- Covers the left thigh of a walking robot at front and sides, down past the knee.
- Datum: the hip's pitch axis at the thigh's middle, with the thigh upright.
- Thigh: a box 74 mm wide and 92 mm deep, from 17 to 194 mm below the axis. Both sides have M2.5 threads 110 mm below, and 168 mm below and 20 mm behind. They go through a wall 2 mm thick, and springs run close behind it.
- An encoder, 24 mm across, stands 10 mm out of the outer side on the axis; its lead runs back.
- Hip: a rope guard arches over the axis between the thigh's sides, 35 mm in radius. The link that carries the thigh stands at the axis, 37.5 to 48 mm inboard, from 37 mm ahead to 13 mm behind, and does not swing with the thigh.
- Knee axis: 255 mm below. The shin, 30 mm square, folds back 120°.
- Pelvis: the robot's middle is 135 mm inboard. A belt reaches 100 mm to each side of it and 78 mm ahead, with its underside 62 mm above the axis. Its front corners are bevelled, 12 mm across and 27 mm back. The thigh must rise 90° forward with the foot straight ahead.
- Knocks from the ball and in falls.
- Yearly quantity: four.

The cover moves between a pelvis above and a folding shin below, so its edges matter more than its faces. Sintered nylon lets them run as the motion asks, without tools. The wall is 1.6 mm.

It is open at the back and below. The rear edge slopes forward toward the knee and ends 24 mm ahead of the thigh's middle, which leaves the shin free to fold. On the inner side the wall is scooped away down to about 83 mm below the hip axis in front, and 95 mm at the rear edge. Without that, the wall would cut into the hip's link, and the raised thigh would meet the belt, which overlaps the cover by 17 mm. The belt's front corner sets the scoop's depth: with the thigh raised 90°, that corner lies 78 mm ahead of the axis, and the scoop's edge 80 mm there, which leaves a gap of 2 mm. A scoop 2 mm shallower would just touch the belt.

At the hip the outer wall comes closer to the thigh than the encoder's 10 mm, so a 26 mm slot, open to the rear, lets encoder and lead through.

Four bosses, 11 mm across, bridge the 15 mm from cover to thigh. Each has a 4 mm floor at the thigh's side, so M2.5 screws 6 mm long hold it and their heads lie deep inside, away from knocks. Longer ones could foul the springs in the thigh.

The model, in CadQuery:

```python
"""Left thigh cover. Open at the back and below, so that the knee can fold; scooped out inside, so that the hip can."""

import cadquery as cq

CLEARANCE = {2: 2.4, 2.5: 2.9, 3: 3.4, 4: 4.5}
SKIN = 1.6  # wall of the sintered covers
ENCODER_D = 24
THIGH_DEPTH = 44
THIGH_HALF = 37
COVER_SCREWS = [(0, -110), (20, -168)]
COVER_FLOOR = 4
COVER_SECTIONS = [(-284, -46, 53, -88), (-185, -52, 52, -88), (-78, -52, 52, -88), (22, -45, 45, -64)]  # height, x from, to, front
COVER_BEVEL, COVER_VISOR = (21, 25), -37
COVER_EDGE = [(-24, -284), (17, -245), (40, -185), (72, -95), (26, 22)]  # rear edge, seen from the side
COVER_SCOOP = [(1, 30), (-21, -54), (-35, -73), (-60, -88)]  # passes the belt's front corner by 2 with the thigh raised 90 degrees


def faceted(sections):
    """A ruled loft through polygons."""
    wires = [cq.Wire.makePolygon([cq.Vector(*p) for p in points], close=True) for points in sections]
    return cq.Workplane(obj=cq.Solid.makeLoft(wires, True))


def bevelled(z, x0, x1, y0, y1, bevel, inset=0):
    """A level section whose two front corners are bevelled; inset gives the room inside a wall."""
    x0, x1, y0, y1 = x0 + inset, x1 - inset, y0 + inset, y1 - inset
    a, b = (v * (1 - 0.58 * inset * 2 / sum(bevel)) for v in bevel)
    return [(x0 + a, y0, z), (x1 - a, y0, z), (x1, y0 + b, z), (x1, y1, z), (x0, y1, z), (x0, y0 + b, z)]


def cover_body(sections, inset):
    return [bevelled(z, x0, x1, y, 2 * THIGH_DEPTH, COVER_BEVEL, inset) for z, x0, x1, y in sections]


*lower, (top, *rest) = COVER_SECTIONS
far = 3 * THIGH_DEPTH

cover = faceted(cover_body(COVER_SECTIONS, 0))
cover = cover.cut(faceted(cover_body([*lower, (top - SKIN, *rest)], SKIN)))

rear = (
    cq.Workplane("YZ")
    .polyline([(far, COVER_EDGE[0][1]), (far, top), *reversed(COVER_EDGE)])
    .close()
    .extrude(far, both=True)
)
cover = cover.cut(rear)

visor = cq.Workplane("XY", origin=(-far, COVER_VISOR, top - 2 * SKIN)).box(
    rest[1] - SKIN - 1 + far, far - COVER_VISOR, 2 * SKIN, centered=False
)
cover = cover.cut(visor)

# the scoop runs obliquely, from well in front of the cover to well behind it
slope = cq.Vector(0, 12, -1) * (far / 6)
scoop_points = [*reversed(COVER_SCOOP), (-far / 2, COVER_SCOOP[0][1]), (-far / 2, COVER_SCOOP[-1][1])]
scoop_wire = cq.Wire.makePolygon([cq.Vector(x, -far / 2, z) - slope for x, z in scoop_points], close=True)
scoop = cq.Solid.extrudeLinear(cq.Face.makeFromWires(scoop_wire), slope * 2)
cover = cover.cut(cq.Workplane(obj=scoop))

encoder = (  # passes the hip's encoder
    cq.Workplane("YZ", origin=(THIGH_HALF, far / 2, 0))
    .slot2D(far + ENCODER_D + 2, ENCODER_D + 2)
    .extrude(far)
)
cover = cover.cut(encoder)

half = COVER_SECTIONS[1][2]
for s in (1, -1):
    seat = cq.Workplane("YZ", origin=(s * THIGH_HALF, 0, 0)).pushPoints(COVER_SCREWS)
    floor = cq.Workplane("YZ", origin=(s * (THIGH_HALF + COVER_FLOOR), 0, 0)).pushPoints(COVER_SCREWS)
    cover = (
        cover.union(seat.circle(11 / 2).extrude(s * (half - 1 - THIGH_HALF)))
        .cut(floor.circle(7 / 2).extrude(s * (half - THIGH_HALF - COVER_FLOOR)))
        .cut(seat.circle(CLEARANCE[2.5] / 2).extrude(s * (half - THIGH_HALF)))
    )

result = cover
```
